The front end wall of a tilting bay on a lunar rover. The bay is a welded aluminium trough, 512 mm wide outside, with 68 mm sides and 8 mm corner bends. Two a year.

The datum is the tilt axis, at mid-width on the floor's underside. A trunnion bolts to the wall's inner face there, with a 16 mm pilot and four M5 screws on a 38 mm circle, at 45°. At launch it brings 2.4 kN, acting 22 mm inside the wall. The trough's floor is cut away round it, 100 mm wide and 55 mm back from the wall.

Two wings hinge at ±260 mm, 78 mm up. A hexagon pin, 10 mm across flats, turns freely through the wall at each hinge. On the outer face sit two gearboxes, with M4 threads at ±232 and ±245 mm, 44 mm up, and two motor brackets, with M4 threads at ±67 mm, 30 and 40 mm up. Their plugs need 8 mm passages at ±238 mm, 58 mm up, and ±36 mm, 60 mm up.

The shut wings end 1 mm behind the wall, 83 mm up by the hinges and 105 mm in the middle.

The interfaces lie on two parallel faces, so the wall is a flat plate: 8 mm 6061, laser-cut and welded to the trough. The holes that fit, and the threads, follow in a jig.

Around the tilt axis a lobe of 32 mm radius drops below the floor, because half the trunnion's flange hangs there. The launch load acts 22 + 4 = 26 mm from the plate's middle plane, and bends it with 2.4 kN × 26 mm = 62 N m. Shared by both sides over a 64 mm width, that is about 46 MPa. The M5 threads use the full 8 mm.

The hinges lie outside and above the trough, so each gets an ear of 11 mm radius on a slanting web. Its 12.5 mm hole clears the hexagon's 11.5 mm corners; the gearbox carries the pin.

The top rises as a low gable to about 83 mm. That closes part of the gap under the shut wings and leaves some 20 mm free in the middle.

CAD program (build123d, mm):

```python
"""Front wall, lying on its outer face: z runs along the tilt axis into the bay, and y points up."""

import math
from collections import namedtuple
from build123d import *

Z = Vector(0, 0, 1)
SIDES = (-1, 1)
CLEAR = {3: 3.4, 4: 4.5, 5: 5.5, 6: 6.6, 8: 9}
PITCH = {3: 0.5, 4: 0.7, 5: 0.8, 6: 1, 8: 1.25, 12: 1}


def sin(degrees):
    return math.sin(math.radians(degrees))


def cos(degrees):
    return math.cos(math.radians(degrees))


def tan(degrees):
    return math.tan(math.radians(degrees))


def polar(radius, degrees):
    return radius * cos(degrees), radius * sin(degrees)


def circle_of(diameter, count, start=0):
    return [polar(diameter / 2, start + 360 * k / count) for k in range(count)]


def mirrored(half):
    """A whole outline from the corners of its half at x >= 0."""
    return [*half, *[(-p[0], *p[1:]) for p in reversed(half) if p[0]]]


def outline(corners):
    """A flat face through corners (x, y) or (x, y, corner radius)."""
    points, runs = [Vector(c[0], c[1]) for c in corners], []
    for k, (corner, here) in enumerate(zip(corners, points)):
        back, on = (points[k - 1] - here).normalized(), (points[(k + 1) % len(points)] - here).normalized()
        radius, half = corner[2] if len(corner) > 2 else 0, back.get_angle(on) / 2
        reach = radius / tan(half)
        runs.append((here + back * reach, here + (back + on).normalized() * (radius / sin(half) - radius) if radius else None, here + on * reach))
    edges = []
    for (start, middle, end), following in zip(runs, runs[1:] + runs[:1]):
        if middle is not None:
            edges.append(Edge.make_three_point_arc(start, middle, end))
        edges.append(Edge.make_line(end, following[0]))
    face = Face(Wire(edges))
    return face if face.normal_at().Z > 0 else -face


def half_section(profile):
    """A turned piece's section from its corners (radius, z)."""
    return Plane.XZ * outline(profile)


Drilled = namedtuple("Drilled", "at along d depth blind reamed tap thread sink", defaults=(False, False, 0, 0, 0))


def drilled(points, z, d, depth, along=-Z, **more):
    """Holes at points (x, y) on the level z, or at points (x, y, z) if z is None."""
    return [Drilled(Vector(*p) if z is None else Vector(*p, z), Vector(along), d, depth, **more) for p in points]


def tapped(points, z, size, thread, along=-Z, blind=True):
    return drilled(points, z, round(size - PITCH[size], 2), thread + 3 * PITCH[size] * blind, along, blind=blind, tap=size, thread=thread)


def bores(holes):
    """What the drills, taps and countersinks take away."""
    cutters = []
    for h in holes:
        r, mouth = h.d / 2, (h.tap or h.d) / 2
        profile = [(0, 0), *([(h.sink / 2, 0), (mouth, h.sink / 2 - mouth)] if h.sink else [(mouth, 0)])]
        profile += [(mouth, h.thread), (r, h.thread)] if h.tap and h.blind else []
        profile += [(r, h.depth), (0, h.depth + 0.6 * r)] if h.blind else [(mouth, h.depth), (0, h.depth)]
        cutters.append(Plane(h.at, z_dir=h.along) * Solid.revolve(half_section(profile), 360, Axis.Z))
    return cutters


def make_plate(face, thickness, holes=()):
    with BuildPart() as piece:
        extrude(face, thickness, Z)
        if holes:
            add(bores(holes), mode=Mode.SUBTRACT)
    return piece.part


HINGE_X = 260
HINGE_Z = 78
BAY_X = 256
BAY_WALL_H = 68
END_WALL_T = 8
GABLE_H = 84
LOBE_R = 32
EAR_R = 11
BAY_BEND = 8
DRIVE_HEX = 10
WORM_Z = HINGE_Z - 18
WING_MOTOR_END = 73
MOTOR_CLAMP_T = 12
WORM_BOLTS = [(232, 44), (245, 44)]
CLAMP_BOLTS = [(WING_MOTOR_END - MOTOR_CLAMP_T / 2, WORM_Z - drop) for drop in (20, 30)]
BAY_TRUNNION_BOLTS, BAY_PILOT_D = circle_of(38, 4, 45), 16
BAY_PILOT_HOLE = drilled([(0, 0)], END_WALL_T, BAY_PILOT_D, END_WALL_T, reamed=True)
FRONT_WALL_THREADS = tapped(BAY_TRUNNION_BOLTS, END_WALL_T, 5, END_WALL_T, blind=False)
WING_DRIVE_HOLES = drilled([(side * x, z) for side in SIDES for x, z in WORM_BOLTS + CLAMP_BOLTS], END_WALL_T, CLEAR[4], END_WALL_T)
WING_MOTOR_PLUG, WORM_PLUG = (36, WORM_Z), (238, 58)
WING_CABLE_HOLES = drilled([(side * x, z) for side in SIDES for x, z in (WING_MOTOR_PLUG, WORM_PLUG)], END_WALL_T, 8, END_WALL_T)


def end_wall_face():
    with BuildSketch() as face:
        add(outline(mirrored([(BAY_X, 0, BAY_BEND), (BAY_X, BAY_WALL_H + 2), (0, GABLE_H, 900)])))
        Circle(LOBE_R)
        with Locations(*[(side * HINGE_X, HINGE_Z) for side in SIDES]):
            Circle(EAR_R)
        for side in SIDES:
            add(outline([(side * x, z) for x, z in ((BAY_X - 2, 48), (HINGE_X + 7, HINGE_Z - 8), (HINGE_X - 7, HINGE_Z + 8), (BAY_X - 26, BAY_WALL_H))]))
    return face.sketch


passes = drilled([(side * HINGE_X, HINGE_Z) for side in SIDES], END_WALL_T, DRIVE_HEX + 2.5, END_WALL_T)

result = make_plate(end_wall_face(), END_WALL_T, BAY_PILOT_HOLE + FRONT_WALL_THREADS + WING_DRIVE_HOLES + WING_CABLE_HOLES + passes)
```
